- Drives the last stage of a cart's reducer, and also carries the wheel of the stage before.
- Datum: the case's mid-plane, z along the shaft.
- Drives a wheel of 67 teeth, module 3, 20°, face from z = −40 to 5, at 126 mm centre distance.
- Carries a gear of 43.00 mm bore between z = 7 and 40, pressed on, with a key 12 × 8 × 28 mm centred at z = 25. Its tooth force is 6.3 kN.
- Runs in two ball bearings 35 × 72 × 17 mm, whose inner faces are at z = ±44.
- Torque: 250 N m rated, 500 N m at starts, both directions, 72 rpm.
- Oil bath.
- 60 a year.

At 126 mm from a 67-tooth wheel of module 3, the pinion has 17 teeth and a pitch diameter of 51 mm. That is too small for a separate pinion on a keyed shaft, so teeth and shaft are one piece of 16MnCr5: turned, hobbed, case hardened, then ground on journals and seat.

Start torque puts 19.5 kN on the teeth, about 480 MPa at the root over 45 mm of face. They run from z = −42 to 7, 2 mm past the wheel on each side, and their end at z = 7 is the shoulder for the pressed gear.

The seat is 43.05 mm, 0.05 mm over the gear's bore. It lies just under the teeth's 43.5 mm root, so the hob runs out freely over it. Bending at the teeth is about 530 N m, or 66 MPa. The seat's ends at z = ±44 are the bearings' shoulders.

CAD program (FreeCAD, mm):

```python
"""Third pinion."""

from math import acos, cos, degrees, pi, radians, sin, tan

import FreeCAD as App
import Part
from FreeCAD import Vector

BEARING_FIT = 0.02
GEAR_FITS = (0.07, 0.05, 0.04)
KEY_FIT = 0.03  # a key's seat is this much narrower (P9)
CENTRE_DEPTH = 4.5
STAGES = [(3, 67, 17, (-40, 5), (-42, 7)), (2, 79, 18, (10, 40), (8, 42)), (1.5, 85, 18, (-22, -2), (-24, 0))]
PRESSURE_ANGLE, BACKLASH, ROOT_FILLET = 20, 0.12, 0.4  # the fillets of pinions in modules
GEAR_BEARINGS = [(65, 100, 18), (35, 72, 17), (25, 52, 15), (20, 47, 14)]  # 6013, 6207, 6205, 6204
GEAR_SEATS = (75, 43, 30)
GEAR_KEYS = [(20, 12, 40, 7.5, 4.9), (12, 8, 28, 5, 3.3), (8, 7, 25, 4, 3.3)]
GEAR_KEY_Z = (-18, 25, -8)
PINION_EDGE = 0.5
ROOM = 44


def polar(r, angle):
    return Vector(r * cos(radians(angle)), r * sin(radians(angle)), 0)


def half_section(*corners):
    """The face of a turned piece, from corners (diameter, z)."""
    points = [Vector(d / 2, 0, z) for d, z in corners]
    return Part.Face(Part.makePolygon(points + points[:1]))


def shaft_section(start, *steps, edge):
    """A shaft from steps (diameter, end); each rising edge has a lead-in, each end a centre hole of 60 degrees."""
    mouth = 2 * CENTRE_DEPTH * tan(radians(30))
    sizes, corners = [0, *[d for d, _ in steps], 0], [(0, start + CENTRE_DEPTH), (mouth, start)]
    for k, (d, end) in enumerate(steps):
        first, last = (edge * (d - other > 2 * edge) for other in (sizes[k], sizes[k + 2]))
        corners += [(d - 2 * first, start), (d, start + first), (d, end - last), (d - 2 * last, end)]
        start = end
    return half_section(*dict.fromkeys(corners), (mouth, start), (0, start - CENTRE_DEPTH))


def shaft_keyway(d, key, z):
    """The cutter of a shaft's keyway, which lies toward +x."""
    x, r = d / 2 - key[3], (key[0] - KEY_FIT) / 2
    low, high = z - key[2] / 2, z + key[2] / 2
    a, b = Vector(x, -r, low + r), Vector(x, -r, high - r)
    c, e = Vector(x, r, high - r), Vector(x, r, low + r)
    slot = Part.Wire([
        Part.LineSegment(a, b).toShape(),
        Part.Arc(b, Vector(x, 0, high), c).toShape(),
        Part.LineSegment(c, e).toShape(),
        Part.Arc(e, Vector(x, 0, low), a).toShape(),
    ])
    return Part.Face(slot).extrude(Vector(key[1], 0, 0))


def tangent_arc(start, end, tangent):
    """The arc from start to end that leaves start along tangent."""
    chord, normal = end - start, Vector(0, 0, 1).cross(tangent)
    centre = start + normal * (chord.dot(chord) / (2 * chord.dot(normal)))
    to_middle = (start + end) * 0.5 - centre
    middle = centre + to_middle * ((start - centre).Length / to_middle.Length)
    return Part.Arc(start, middle, end).toShape()


def gear_outline(module, teeth):
    """Involute teeth, the first centred on +x."""
    pitch = module * teeth / 2
    base, tip, root = pitch * cos(radians(PRESSURE_ANGLE)), pitch + module, pitch - 1.25 * module
    involute = lambda r: tan(acos(base / r)) - acos(base / r)
    half = lambda r: degrees((pi * module / 2 - BACKLASH) / (2 * pitch) + involute(pitch) - involute(max(r, base)))
    neck = root + ROOT_FILLET * module
    foot = half(neck) + degrees((neck - root) / root)
    radii = [base + (tip - base) * t for t in (0, 0.08, 0.25, 0.5, 0.75, 1)]
    sides = []
    for side in (-1, 1):
        flank = Part.BSplineCurve()
        flank.interpolate([polar(r, side * half(r)) for r in radii])
        low, high = polar(neck, side * half(base)), polar(base, side * half(base))
        sides.append([
            tangent_arc(low, polar(root, side * foot), low - high),
            Part.LineSegment(low, high).toShape(),
            flank.toShape(),
        ])
    top = Part.Arc(*[polar(tip, side * half(tip)) for side in (-1, 0, 1)]).toShape()
    gap = Part.Arc(polar(root, foot), polar(root, 180 / teeth), polar(root, 360 / teeth - foot)).toShape()
    tooth = [*sides[0], top, *reversed(sides[1]), gap]
    edges = [edge.rotated(Vector(), Vector(0, 0, 1), k * 360 / teeth) for k in range(teeth) for edge in tooth]
    return Part.Face(Part.Wire(edges))


def teeth(module, count, faces):
    outline = gear_outline(module, count).translated(Vector(0, 0, faces[0]))
    return outline.extrude(Vector(0, 0, faces[1] - faces[0]))


JOURNALS = [(bore + BEARING_FIT / (1 if bore > 50 else 2), ROOM + width) for bore, _, width in GEAR_BEARINGS]  # k5
GEAR_KEYWAYS = list(zip(GEAR_SEATS, GEAR_KEYS, GEAR_KEY_Z))


def pinion_shaft(stage, section, keyway):
    module, _, count, _, faces = STAGES[stage]
    shaft = section.revolve(Vector(), Vector(0, 0, 1), 360)
    shaft = shaft.fuse(teeth(module, count, faces))
    return shaft.cut(shaft_keyway(*keyway)).removeSplitter()


journal, end = JOURNALS[1]
section = shaft_section(-end, (journal, -ROOM), (GEAR_SEATS[1] + GEAR_FITS[1], ROOM), (journal, end), edge=PINION_EDGE)

result = pinion_shaft(0, section, GEAR_KEYWAYS[1])
Part.show(result)
```
